This piece joins a laser scanner and a cutting torch to the end of a robot's tool hub, so that both keep their places to each other while the arm swings. From the hub's axis as datum, the hub has a 96 mm face with four M8 threads on a 78 mm circle. The 5 kg scanner sits in front, with M8 threads at (60, 112) and (280, 112) mm and its centre of mass near (200, 205); the 3 kg torch mount sits behind, with four M6 threads on a 90 mm circle about (−70, 185), and its 44 mm torch passes forward through the plane of the joint. Ten are needed a year, for use near sparks and slag.

The hub and the torch mount seat on the plate's back and the scanner on its front, so a flat plate does the job and keeps scanner and torch parallel without machining. I laser-cut it from 10 mm 6061-T6 and drill the screw holes in a jig.

The outline follows the loads: one lobe up to the torch, one arm out to the scanner's far screw. A triangular window between hub and scanner takes out about 0.25 kg and leaves a 60 mm strip above it and one of about 41 mm beside it.

With the plate level, the scanner's 49 N acts some 0.24 m beyond the hub, which is 12 N m. If the 60 mm strip took all of it, it would see 12,000 N mm / 1,000 mm³ = 12 MPa. Three times that in a hard swing is still small, so stiffness rather than strength keeps the plate at 10 mm.

The torch has a 46 mm hole, 1 mm clear all round. Corners are rounded to 12 mm.

The model, in CadQuery:

```python
"""Head plate. The hub's axis is x, which points forward; the plate's back lies at x = 130, and the brief's places are (y, z)."""

import cadquery as cq

CLEAR = {3: 3.4, 4: 4.5, 5: 5.5, 6: 6.6, 8: 9, 10: 11, 12: 13.5, 16: 17.5, 20: 22}
TOOL_HUB_L = 130
TOOL_HUB_BOLTS = dict(circle=78, count=4, m=8, length=20)
HEAD_PLATE_T = 10
SCANNER_BOLTS = [(60, 112), (280, 112)]
TORCH_AT = (-70, 185)
TORCH = (44, 330)
TORCH_BOLTS = dict(circle=90, count=4, m=6, length=20)

plate = (
    cq.Workplane("YZ", origin=(TOOL_HUB_L, 0, 0))
    .polyline([(-70, -130), (125, -130), (305, 70), (305, 128), (2, 128), (2, 255), (-145, 255), (-145, 60)])
    .close()
    .polyline([(115, -80), (245, 68), (115, 68)])
    .close()
    .extrude(HEAD_PLATE_T)
    .edges("|X")
    .fillet(12)
)

plate = (
    plate.faces(">X")
    .workplane(origin=(0, 0, 0))
    .polarArray(TOOL_HUB_BOLTS["circle"] / 2, 180 / TOOL_HUB_BOLTS["count"], 360, TOOL_HUB_BOLTS["count"])
    .hole(CLEAR[TOOL_HUB_BOLTS["m"]])
    .pushPoints(SCANNER_BOLTS)
    .hole(CLEAR[8])
    .center(*TORCH_AT)
    .hole(TORCH[0] + 2)
    .polarArray(TORCH_BOLTS["circle"] / 2, 180 / TORCH_BOLTS["count"], 360, TORCH_BOLTS["count"])
    .hole(CLEAR[TORCH_BOLTS["m"]])
)

result = plate
```
